The far end of a linear stage's drive screw needs a support. Its other end already takes all the thrust. Take the screw's axis and this part's carriage-side face as datums.

- Bearing: 13 outside, 4 wide, its inner ring clamped to the screw. It starts 0.5 behind the carriage-side face and must be free to shift lengthwise.
- Clamping washer, 7 diameter, and screw: fitted from outside after assembly. The head ends 7 behind the datum face.
- Bed: 30 wide, flat 23 below the axis, with a shoulder at the datum face and 7 mm of flat behind it. Two M3 screws rise 6.2 above it, 18 apart and 3 behind the datum. A 3 mm pin stands 3 high between them.
- Fitting: it slides on along the axis, bearing already in place.
- Payloads overhang this end, 10 above the axis.
- The carriage can strike it with 110 N.
- 1,500 needed yearly.

Because the thrust is held elsewhere, this bearing must steady the screw without gripping it lengthwise. Its 13 mm seat is bored 5 deep, which leaves 0.5 mm free behind the outer ring. The 0.5 in front keeps a striking carriage on the plate's face and off the bearing.

Behind the seat, a 9.5 mm opening lets the washer and screw in from outside and leaves a rim 1.75 wide. The plate is 7 thick, so the screw's head ends flush.

The foot has a 3.02 slot, open toward the carriage, so the plate can slide over the pin until it meets the shoulder. Two M3 threads, 7.3 deep, take the screws from below.

The top stops 8.5 above the axis and clears an overhanging payload by 1.5 mm. The plate is milled from 6061-T6, since the seat needs boring in any case, and anodised black.

The model, in FreeCAD:

```python
"""End plate."""

import FreeCAD as App
import Part
from FreeCAD import Vector

WIDTH = 30
AXIS_Z = 28
EDGE, LEAD_IN, BREAK = 0.3, 0.5, 0.15
PITCH = {1.6: 0.35, 2.5: 0.45, 3: 0.5, 4: 0.7, 13: 0.5}  # ISO coarse threads, and a fine one at 13
RUN_OUT = 2  # pitches of core hole under a blind thread
STEP_Z = 5
FOOT_SPAN = 18
FOOT_INSET = 4
FOOT_DEPTH = 7.3
DOWEL_L = 6
DOWEL_SINK = 3
PLATE_T, PLATE_R = 7, 2
END_PLATE_Z = 36.5
TIP_OPENING_D = 9.5
SLOT_W, SLOT_ROOM = 3.02, 0.3  # the dowel in this slot centres a plate, and the step's shoulder squares it
FAR_BEARING_SINK, FAR_BEARING_FLOAT = 0.5, 0.5  # its outer ring floats, and the screw's other end takes the thrust
BEARING_D = 13
BEARING_W = 4
FAR_SEAT = FAR_BEARING_SINK + BEARING_W + FAR_BEARING_FLOAT
SLOT_DEPTH = DOWEL_L - DOWEL_SINK + SLOT_ROOM
FOOT_Y = STEP_Z - AXIS_Z


def row(pitch, count, middle=0):
    return [middle + pitch * (k - (count - 1) / 2) for k in range(count)]


def foot_points():
    return [Vector(x, FOOT_Y, PLATE_T - FOOT_INSET) for x in row(FOOT_SPAN, 2)]


def blind_thread(d, depth, point, direction):
    thread = Part.makeCylinder(d / 2, depth, point, direction)
    core = Part.makeCylinder((d - PITCH[d]) / 2, depth + RUN_OUT * PITCH[d], point, direction)
    return thread.fuse(core)


def seat(d, depth, point, direction, lead_in=EDGE):
    bore = Part.makeCylinder(d / 2, depth, point, direction)
    return bore.fuse(Part.makeCone(d / 2 + lead_in, d / 2, lead_in, point, direction))


def plate_outline(top_z):
    height = top_z - STEP_Z
    plate = Part.makeBox(WIDTH, height, PLATE_T, Vector(-WIDTH / 2, FOOT_Y, 0))
    corners = [e for e in plate.Edges
               if abs(e.CenterOfMass.z - PLATE_T / 2) < 0.001 and e.CenterOfMass.y > FOOT_Y + height - 0.001]
    return plate.makeFillet(PLATE_R, corners)


def dowel_slot():
    """On a plate's foot, open toward its inner face."""
    r = SLOT_W / 2
    end_z = PLATE_T - FOOT_INSET + SLOT_ROOM
    half = Part.Face(Part.makePolygon([
        Vector(0, FOOT_Y, end_z),
        Vector(r + EDGE, FOOT_Y, end_z),
        Vector(r, FOOT_Y + EDGE, end_z),
        Vector(r, FOOT_Y + SLOT_DEPTH, end_z),
        Vector(0, FOOT_Y + SLOT_DEPTH, end_z),
        Vector(0, FOOT_Y, end_z),
    ]))
    round_end = half.revolve(Vector(0, FOOT_Y, end_z), Vector(0, -1, 0), 180)
    side = half.extrude(Vector(0, 0, -2 * end_z))
    other_side = side.mirror(Vector(0, 0, 0), Vector(1, 0, 0))
    return round_end.multiFuse([side, other_side]).removeSplitter()


def plate_blank(top_z):
    """A plate about the screw's axis, with y up; the face at z = 0 looks at the carriage."""
    plate = plate_outline(top_z)
    rims = [e for e in plate.Edges
            if e.CenterOfMass.z < 0.001 or e.CenterOfMass.z > PLATE_T - 0.001]
    plate = plate.makeChamfer(EDGE, rims)
    for point in foot_points():
        plate = plate.cut(blind_thread(3, FOOT_DEPTH, point, Vector(0, 1, 0)))
    return plate.cut(dowel_slot())


plate = plate_blank(END_PLATE_Z)
plate = plate.cut(seat(BEARING_D, FAR_SEAT, Vector(0, 0, 0), Vector(0, 0, 1), LEAD_IN))  # H7 for a 695 bearing
plate = plate.cut(seat(TIP_OPENING_D, PLATE_T, Vector(0, 0, PLATE_T), Vector(0, 0, -1), BREAK))

result = plate.removeSplitter()
Part.show(result)
```
